Design the stub axle that carries and drives one wheel of a six-wheeled, skid-steered machine. Distances run outward from the inboard end of the sprocket hub:

- sprocket hub, 0 to 81 mm, bore 32, for a 10 × 8 key
- ball bearings 35 × 72 × 17, at 81 to 98 and 136 to 153, with a spacer between
- lip seal for a 45 mm shaft, at 159 to 167
- wheel hub, 172 to 222, bore 35, for a 10 × 8 key

The tyre's middle plane is at 183.5 and its radius is 205 mm. At worst the wheel carries 2.8 kN, and 2.0 kN sideways at the floor in a turn. Driving straight it takes 410 N m instead, from a chain that pulls 8.5 kN at 4.5 mm. Both hubs must be clamped endwise and come off for service. Concrete dust outside. Thirty a year.

The chain governs. At the sprocket keyway's outer end its pull makes 8.5 × 69 = 587 N m, or 304 MPa on the 27 mm left there. With the torque's 106 MPa in shear that equals about 355, above the 305 at which normalised C45 of this size may yield. It is a rare peak, and to be tested, but a single one could bend a shaft of C45 for good. So the steel is 42CrMo4, quenched and tempered, which in this size yields at 650 or more, 1.8 times the peak. The bar is bought in that state, so that no hardening warps the finished shaft. The scrub bends the shaft less. The axle is turned on a centre, and its two keyways are milled, 5 mm deep. At the roots of its shoulders, at 82, 153 and 172, the bending, reversed at each turn, would start cracks if they were sharp. They are turned to a radius of 0.4 mm, which clears the chamfers of bearing and hub.

One collar of 45 mm, from 153 to 172, does three jobs: the outboard bearing stops against it, the seal runs on it, and the wheel hub seats on its other face. Inboard the shaft steps down to 32, so both bearings slide on from that end.

The shaft is 218 mm long and stops 2 mm short of each hub's outer face. A washer under an M12 screw in each end therefore clamps the hub, not the shaft. The bearing seat is 35.01 for a light press; the hub seats are slightly under size, so the hubs draw off.

The model, in OpenSCAD:

```openscad
// Axle, of 42CrMo4, quenched and tempered. z runs outward from the machine's centre plane; the sprocket hub's inboard end, the brief's zero, is at z = 150.

$fn = 96;
eps = 0.01;

AXLE_END = 152;
STACK_X = 150;
SPROCKET_L = 27;
INNER_BEARING_X = STACK_X + 3 * SPROCKET_L;
OUTER_BEARING_X = 286;
HUB_X = 322;
HUB_END = 372;
BEARING = [35, 72, 17];  // 6207: the outboard one locates the axle, the inboard one floats in its bore
SEAL_D = 45;
AXLE_D = 35;
SPROCKET_BORE = 32;
FIT = 0.03;
HUB_FIT = 0.07;
KEY_W = 10;
KEY_H = 8;
KEY_DEPTH = 5;
STACK_KEY = [192, 63];  // middle and length
HUB_KEY = [346, 40];
SHOULDER_R = 0.4;  // rounds the shoulders' roots against cracks, and clears the chamfers of bearing and hub
EDGE = 1;  // chamfer of the outer corners
THREAD_D = 12;
THREAD_PITCH = 1.75;
THREAD_DEPTH = 24;

seal = OUTER_BEARING_X + BEARING[2];

// Arc at a shoulder's root, with z rising. way: 1 where the shaft gets thicker, -1 where it gets thinner.
function root(d, z, way) = [
    for (k = [0:8])
        let (a = way > 0 ? k * 11.25 : 90 - k * 11.25)
        [d / 2 + SHOULDER_R * (1 - cos(a)), z - way * SHOULDER_R * (1 - sin(a))]
];

module turned() {
    stack_d = SPROCKET_BORE - FIT;
    bearing_d = AXLE_D + 0.01;
    hub_d = AXLE_D - HUB_FIT;
    shoulder = INNER_BEARING_X + 1;
    end = HUB_END - 2;
    rotate_extrude()
        polygon(concat(
            [[0, AXLE_END], [stack_d / 2 - EDGE, AXLE_END], [stack_d / 2, AXLE_END + EDGE]],
            root(stack_d, shoulder, 1),
            [[bearing_d / 2 - EDGE, shoulder], [bearing_d / 2, shoulder + EDGE]],
            root(bearing_d, seal, 1),
            [[SEAL_D / 2 - EDGE, seal], [SEAL_D / 2, seal + EDGE],
             [SEAL_D / 2, HUB_X - EDGE], [SEAL_D / 2 - EDGE, HUB_X]],
            root(hub_d, HUB_X, -1),
            [[hub_d / 2, end - EDGE], [hub_d / 2 - EDGE, end], [0, end]]
        ));
}

// A blind thread along +z. It is drilled four pitches deeper, and ends in the drill's point.
module drilled(d, depth, pitch) {
    core = round((d - pitch) * 10 + 0.01) / 10;
    full = depth + 4 * pitch;
    rotate_extrude()
        polygon([
            [0, -eps], [d / 2, -eps], [d / 2, depth],
            [core / 2, depth], [core / 2, full], [0, full + 0.3 * core]
        ]);
}

module keyway(key, d) {
    translate([d / 2 - KEY_DEPTH, 0, key[0]])
        rotate([90, 0, 90])
            linear_extrude(KEY_H)
                hull()
                    for (side = [-1, 1])
                        translate([0, side * (key[1] - KEY_W) / 2])
                            circle(d = KEY_W);
}

difference() {
    turned();
    keyway(STACK_KEY, SPROCKET_BORE);
    keyway(HUB_KEY, AXLE_D);
    translate([0, 0, AXLE_END])
        drilled(THREAD_D, THREAD_DEPTH, THREAD_PITCH);
    translate([0, 0, HUB_END - 2])
        rotate([180, 0, 0])
            drilled(THREAD_D, THREAD_DEPTH, THREAD_PITCH);
}
```
